A quadcopter's power board hangs under an aluminium body plate, pulled up against it by two cable ties. It carries battery voltage at up to 48 A, so nothing live may touch the plate, and vibration must not chafe the board. We need the layer that goes between them.

From the board's centre: the board is 52 mm along x and 54 mm along y. Ten wires stand up out of its top face near the two ends, at x ±19.8 and ±23.2, all within 2.7 mm of the x axis. Their holes are up to 1.3 mm, with solder around them. Above these joints the plate has windows, 9.4 mm wide, from x ±18 outward. The ties cross the board at x 0 and 7.5.

Dry outdoor use, 2,000 a year.

The layer must insulate and cushion at once, so it is 1 mm foam, die-cut from sheet and stuck to the board before the board is hung.

It measures 50 x 46 mm, inside the board's edge all round, and spans both ties, so their pull presses the board onto foam and not onto the plate.

Solder joints under the pad would lift it and could wear through. Each end therefore has an open notch, 10 mm wide, starting 17.5 mm from the centre. That leaves 1.65 mm between the foam and the nearest wire hole, both lengthwise and sideways. The joints then stand under the plate's windows, where there is no metal above them. Open notches also let the pad go on after wires are in place, which closed holes would not.

Outer corners have a 3 mm radius and the notches 1.5 mm, so that the soft sheet does not tear from a sharp corner.

CAD program (CadQuery, mm):

```python
"""Foam pad. Keeps the power board off the conducting plate; no solder joint lies under it."""

import cadquery as cq

FOAM = (50, 46)
FOAM_R = 3
FOAM_T = 1
FOAM_NOTCH = (17.5, 5, 1.5)  # start, half width and radius of the two notches for the feed wires

x = FOAM[0] / 2
start, half, r = FOAM_NOTCH

pad = (
    cq.Workplane("XY")
    .box(*FOAM, FOAM_T, centered=(True, True, False))
    .edges("|Z")
    .fillet(FOAM_R)
    .faces(">Z")
    .workplane(origin=(0, 0, FOAM_T))
    .pushPoints([(-x, 0), (x, 0)])
    .rect(2 * (x - start), 2 * half)
    .cutBlind(-FOAM_T)
    .edges("|Z")
    .filter(lambda e: abs(e.Center().y) < half + 1)
    .fillet(r)
)

result = pad
```
